This lid closes the top of a pool robot, lifts off by hand for the filter basket, and lets the pump's jet out. Positions are in mm from the pool floor midway between the wheels, y toward the tail. It lies flush in a recess of the hood 3.6 deep, whose edge leans outward by 30° and reaches x ±175 and y 168 at z 245. The basket's rim, 262 × 103 and centred on y -81.5, stands at z 268; the pump's round outlet, 67 across, ends at z 265.8 on y 12. In front of the lid the hood's hand hole, up to 192 wide from y -181 to -150, must stay open. At the front a latch nose 11 wide, at z 271 to 275, springs forward to y -144.5; at the rear two 12 mm magnets at (±44, 135) end at z 244, and a notch 18.8 wide in the recess's edge, from z 242.7 up, reaches back to y 167.7 for a key. Suction of up to 6 kPa pulls the lid down over a well 114 long at its sides and 196 in the middle. It sees chlorine and sun, must not trap air under water, and 100,000 are needed a year.

The lid is a visible shell with many fittings below, so I mould it in PC-ABS and paint it. The wall is 2.5 mm. Across the well's longest 196 mm, 6 kPa bends a plain strip to 0.75 × 0.006 × 196²/2.5² = 28 MPa if its ends only rest.

The 30° edge centres the lid as it drops in, and a key under the rear edge does the same. A collar reaches down to z 266, 0.2 above the pump's outlet, and is round at its foot to match it. Three bars 2.2 wide cross it, in a shallow scoop that runs out toward the tail.

A thin rib follows the basket's rim 0.1 above it, so it closes the basket and holds it down. The latch nose enters a window in a hanging loop, which needs one slide in the mould. Two cups take magnets that meet those of the hood with a 0.2 gap. Three 3 mm holes let air out.

CAD program (CadQuery, mm):

```python
"""Lid."""

import math
import cadquery as cq

WALL = 2.5
DRAFT = 1
RIB_DRAFT = 0.6
NOSE, TAIL = -211, 196.5  # ends of the hood's skin, of which the lid is a part
WAIST = 200
TOP = 285.5
HALF_WIDTH, WIDEST_Y, NARROWING = 189.5, -110, 10  # the sides draw in by NARROWING over 240
CROWN_Y, CROWN_FALL = -130, 31  # the crown falls by CROWN_FALL over 270
CORNER_R, BROW, BROW_LENGTH = 24, 13, 41  # front corners in plan; the brow rolls down at the hood's front
FULLNESS = (3.7, 4.7)  # of the hood's section at nose and tail: 2 would be an ellipse
TUCK = [(113, 17, 1), (125, 7.5, 1), (140, 2.6, 1), (162, 0.6, 0.9), (184, 0, 0.4)]  # z, how far the side curls under, share of the flank's flare
STATIONS = [-211, -210, -208, -204.5, -199, -191, -181, -168, -150, -125, -95, -60, -25, 10, 45, 78, 105, 127, 145, 159, 169, 177, 183, 187.5, 191, 193.5, 195, 196]
LID_EDGE, LID_LEVEL, LID_BEVEL = [(174, -160, 22), (175, 0, 900), (165, 154, 45), (0, 175, 950)], 245, 30  # x, y at that level; half
HAND_HOLE = [(96, -181, 3), (93, -150, 22)]  # x, y; half
OUTLET_Y, OUTLET, OUTLET_BARS, OUTLET_FOOT = 10, (73, 68, 30), (-18, 0, 18), 266
SCOOP_Z, SCOOP_SLOPE = 277, 4.5  # floor of the scoop at the outlet's centre
LID_VENTS = [(-122, -114), (0, -53), (122, -114)]
SLIDE_Z = 271
LOOP_Y = -145
MAGNET_AT, MAGNET_Z, MAGNET_D, MAGNET_H = (44, 135), 244, 12, 5
BASKET_Y = -81.5
BASKET = (262, 103)
BASKET_TOP = 268
PUMP_Y = 12
GUIDE_Z = 113
GUIDE_R = 36.3


def outline(corners, z, grow=0):
    """A closed sketch through corners (x, y[, radius]), counterclockwise, offset outward by grow."""
    flat = [cq.Vector(*c[:2]) for c in corners]
    sketch = cq.Workplane("XY", origin=(0, 0, z))
    for k, corner in enumerate(corners):
        a = (flat[k - 1] - flat[k]).normalized()
        b = (flat[(k + 1) % len(flat)] - flat[k]).normalized()
        p = flat[k] + (b - a).cross(cq.Vector(0, 0, 1)) * (grow / (1 - a.dot(b)))
        r = corner[2] + grow if len(corner) > 2 and corner[2] else 0
        half = math.acos(a.dot(b)) / 2
        start = p + a * (r / math.tan(half))
        sketch = sketch.lineTo(start.x, start.y) if k else sketch.moveTo(start.x, start.y)
        if r:
            middle = p + (a + b).normalized() * (r / math.sin(half) - r)
            end = p + b * (r / math.tan(half))
            sketch = sketch.threePointArc((middle.x, middle.y), (end.x, end.y))
    return sketch.close()


def rect(w, h, r=0, at=(0, 0)):
    return [(at[0] + u * w / 2, at[1] + v * h / 2, r) for u, v in ((-1, -1), (1, -1), (1, 1), (-1, 1))]


def whole(half):
    """The corners of a symmetric sketch from those of its right half."""
    return [*half, *((-c[0], *c[1:]) for c in reversed(half) if c[0])]


def lean(length, degrees):
    return abs(length) * math.tan(math.radians(degrees))


def pad(corners, start, end, draft, grow=0):
    """The sketch extruded from start to end; it narrows on the way by the draft, or widens if that is negative."""
    first = outline(corners, start, grow).val()
    last = outline(corners, end, grow - lean(end - start, draft)).val()
    return cq.Workplane(obj=cq.Solid.makeLoft([first, last], True))


def block(x0, x1, y0, y1, z0, z1):
    return cq.Workplane("XY").box(x1 - x0, y1 - y0, z1 - z0, centered=False).translate((x0, y0, z0))


def arch(station, wall):
    """The skin's section at a station, wall inside its outer face."""
    y = station - wall * (2 * station - NOSE - TAIL) / (TAIL - NOSE)
    narrowing = NARROWING * ((y - WIDEST_Y) / 240) ** 2
    width, height = HALF_WIDTH - narrowing - wall, TOP - WAIST - CROWN_FALL * abs((y - CROWN_Y) / 270) ** 2.7 - wall * 1.03
    width -= lean(max(WIDEST_Y - y, 0), 0.7)  # draft toward the nose
    width -= (CORNER_R - wall) * (1 - math.sqrt(1 - (max(NOSE + CORNER_R - 1.3 - y, 0) / (CORNER_R - wall)) ** 2))
    height -= (BROW - wall / 2) * (1 - (1 - (max(NOSE + BROW_LENGTH - y, 0) / (BROW_LENGTH + 0.3 - wall)) ** 3) ** (1 / 3))
    fade = 1 - (max(y, 0) / (TAIL + 0.15 - wall)) ** 22
    width, height = width * fade**0.55, height * fade**0.28
    power = 2 / (FULLNESS[0] + (FULLNESS[1] - FULLNESS[0]) * ((y - NOSE) / (TAIL - NOSE)) ** 2)
    turns = [k * math.pi / 800 for k in range(401)]
    fine = [cq.Vector(width * abs(math.cos(t)) ** power * (1 - 0.008 * math.sin(t) ** power), y, WAIST + height * math.sin(t) ** power) for t in turns]
    run = [0]
    for a, b in zip(fine, fine[1:]):
        run.append(run[-1] + (b - a).Length)
    half = [cq.Vector(width + (6 * math.tanh(narrowing / 6) * flare - tuck) * width / HALF_WIDTH, y, z) for z, tuck, flare in TUCK]
    for share in (0, 0.05, 0.11, 0.18, 0.26, 0.35, 0.46, 0.6, 0.79):
        s = share * run[-1]
        i = sum(d <= s for d in run) - 1
        half.append(fine[i] + (fine[i + 1] - fine[i]) * ((s - run[i]) / (run[i + 1] - run[i])))
    points = [*half, cq.Vector(0, y, WAIST + height), *(cq.Vector(-p.x, y, p.z) for p in reversed(half))]
    steps = [15, 16, 22, 22, 16, 12, 14, 16, 19, 22, 27, 34, 46, 51]
    steps += steps[::-1]
    parameters = [float(sum(steps[:k])) for k in range(len(steps) + 1)]
    return cq.Wire.assembleEdges([cq.Edge.makeSpline(points, parameters=parameters), cq.Edge.makeLine(points[-1], points[0])])


def skin(wall=0):
    return cq.Workplane(obj=cq.Solid.makeLoft([arch(station, wall) for station in STATIONS]))


def lid_zone():
    return pad(whole(LID_EDGE), LID_LEVEL - 25, LID_LEVEL + 50, -LID_BEVEL, -lean(25, LID_BEVEL))


def scoop(wall=0):
    """The hollow round the outlet, which runs out toward the tail."""
    bowl = pad(whole([(39, -37, 33), (41, 130, 10)]), -wall, 12, -66, wall / 4)
    return bowl.rotate((0, 0, 0), (1, 0, 0), -SCOOP_SLOPE).translate((0, OUTLET_Y, SCOOP_Z))


def loop_window():
    return block(-6.5, 6.5, LOOP_Y - 1, LOOP_Y + 3.5, SLIDE_Z - 0.3, SLIDE_Z + 5)


def lid_key():
    """Under the lid's rear edge; it centres the lid and takes the gate."""
    return block(-9, 9, 164, 167.3, 243.1, 255)


def lid_notch():
    return pad(whole([(HAND_HOLE[0][0] + 2, -215), HAND_HOLE[1]]), 278, 290, -15, -0.3)


GUIDE_TOP = OUTLET_FOOT - 0.2


def guide_radius(z):
    return GUIDE_R - lean(z - GUIDE_Z, DRAFT)


outlet, r = rect(*OUTLET, (0, OUTLET_Y)), MAGNET_D / 2 + 0.06
rim = rect(*BASKET, 5, (0, BASKET_Y))
magnets = [MAGNET_AT, (-MAGNET_AT[0], MAGNET_AT[1])]

lid = skin().intersect(lid_zone())
lid = lid.cut(skin(WALL).cut(scoop(WALL)))

below = [
    pad(outlet, 284, OUTLET_FOOT, DRAFT, WALL + 0.2),  # outlet collar
    pad(rect(22, 2, 0, (0, LOOP_Y + 1)), SLIDE_Z - 5, 290, -0.55),  # latch loop
]
boss_r, boss_h = (MAGNET_D + 3.6) / 2, 280 - (MAGNET_Z + 0.2)
for x, y in magnets:
    boss = cq.Solid.makeCone(boss_r, boss_r + lean(boss_h, DRAFT), boss_h, cq.Vector(x, y, MAGNET_Z + 0.2))
    below.append(cq.Workplane(obj=boss))
below.append(pad(rim, BASKET_TOP + 0.1, 290, -RIB_DRAFT, -0.6).cut(pad(rim, BASKET_TOP, 291, RIB_DRAFT, -1.9)))  # closes the basket and holds it down

middle_skin = skin(WALL / 2)
for shape in below:
    lid = lid.union(shape.intersect(middle_skin))
lid = lid.union(lid_key().intersect(skin(0.1)))

# its foot is round, as the pump's outlet is
foot = (
    cq.Workplane("XY", origin=(0, PUMP_Y, OUTLET_FOOT - 1))
    .circle(guide_radius(GUIDE_TOP))
    .extrude(3)
    .intersect(outline(outlet, 260, -0.2).extrude(10))
)
lid = lid.cut(pad(outlet, 290, OUTLET_FOOT + 1.5, DRAFT, 0.2)).cut(foot)
for x in OUTLET_BARS:
    lid = lid.union(pad(rect(2.2, OUTLET[1] + 2 - abs(x) / 3.6, 0, (x, OUTLET_Y)), OUTLET_FOOT, 281, DRAFT))

lid = lid.cut(scoop()).cut(lid_notch()).cut(loop_window())
lid = lid.cut(cq.Workplane("XY", origin=(0, 0, 270)).pushPoints(LID_VENTS).circle(1.5).extrude(20))

pocket = (
    cq.Workplane("XZ")
    .polyline([(0, 0), (r, 0), (r, MAGNET_H + 0.2), (r - 0.8, MAGNET_H + 0.2), (r - 1.1, 30), (0, 30)])
    .close()
    .revolve(360, (0, 0), (0, 1))
)
inner_skin = skin(WALL + 0.2)
for x, y in magnets:
    lid = lid.cut(pocket.translate((x, y, MAGNET_Z)).intersect(inner_skin))

result = lid
```
